Design the hip pivot of a small walking toy. It joins a leg, 4 mm MDF with a 9 mm round hole, to a crank of the same board whose slot takes a tenon of 6 x 4 mm with crush ribs. The leg makes a full turn on it at about 75 rpm and needs 0.15 mm free on each face. The foot presses up with 1.1 N, but 30 mm to the inside of the leg, so the leg also tries to tilt with 33 N mm; a child leaning on the toy can make that 300. Behind the crank is the body wall, 0.9 mm away. The crank is pressed on one end of a motor shaft, 36.8 mm long from tip to tip, with flats 8 mm long at each end. A 4 mm spacer lies between the shoulders of the flats and the crank, whose outer face is then flush with the shaft's tip. Children press it home by hand; candle wax is the only lubricant. A club should be able to replace it for next to nothing. Yearly need is 6,000, from a laser-cutting shop.

A turned steel pin would run better, but it has to be bought and then fastened in soft board. At this speed and load a flat T of 4 mm MDF, cut by laser, will do, and a spare costs almost nothing.

The leg runs on a journal 7.5 mm wide and 4 mm thick. Over its corners that is 8.5 mm, which leaves 0.5 mm in the hole. It is 4.3 mm long: the leg plus 0.15 mm on each face.

There it steps down to the 6 mm tenon. The two shoulders stop against the crank, so the play is set by the cut and not by how hard a child pushes. The tenon is 4 mm long and ends flush, clear of the body wall. Its weak section sees 300 N mm / 16 mm³ = 19 MPa at worst, which is near MDF's limit and needs a test.

The head is 15 mm wide, well over the hole, and keeps the leg on.

The part in FreeCAD (millimetres):

```python
"""Crank pin."""

import FreeCAD as App
import Part
from FreeCAD import Vector

T = 4  # slots follow the thickness of each batch of board
LEAD_IN = 0.5
HIP_PLAY = 0.15
SHAFT_L = 36.8
FLAT_L = 8
PIN_HEAD = 15
PIN_HEAD_R = 1.5
JOURNAL_W, TENON_W = 7.5, 6  # the journal's corners run in the leg's 9 mm hole with 0.5 free
SPACER_Y = SHAFT_L / 2 - FLAT_L + T / 2  # against the shoulders at which the shaft's flats end
CRANK_Y = SPACER_Y + T  # against the spacer, which leaves it flush with the shaft's tip
LEG_Y = max(SHAFT_L / 2, CRANK_Y + T / 2) + HIP_PLAY + T / 2  # clear of both, also with a thin batch of board
CRANK_PIN_Y = LEG_Y + T / 2 + HIP_PLAY


def both_sides(half):
    """An outline that is symmetric about X = 0, from its right half."""
    return [*half, *[(-x, y) for x, y in reversed(half)]]


def t_pin(head_w, shank):
    """A flat pin: the head below Y = 0, and above it a shank of which this is the right half."""
    outline = both_sides([(head_w / 2, -T), (head_w / 2, 0), *shank])
    points = [Vector(x, y, -T / 2) for x, y in outline]
    pin = Part.Face(Part.makePolygon(points + points[:1])).extrude(Vector(0, 0, T))
    corners = [
        e for e in pin.Edges
        if abs(e.CenterOfMass.y + T) < 1e-4 and abs(e.CenterOfMass.z) < 1e-4
    ]
    return pin.makeFillet(PIN_HEAD_R, corners)


def tenon(width, start, end):
    """The right half of a plain tenon along Y, with its lead-in."""
    return [(width / 2, start), (width / 2, end - LEAD_IN), (width / 2 - LEAD_IN, end)]


journal = CRANK_PIN_Y - CRANK_Y - T / 2
result = t_pin(PIN_HEAD, [(JOURNAL_W / 2, 0), (JOURNAL_W / 2, journal), *tenon(TENON_W, journal, journal + T)])
Part.show(result)
```
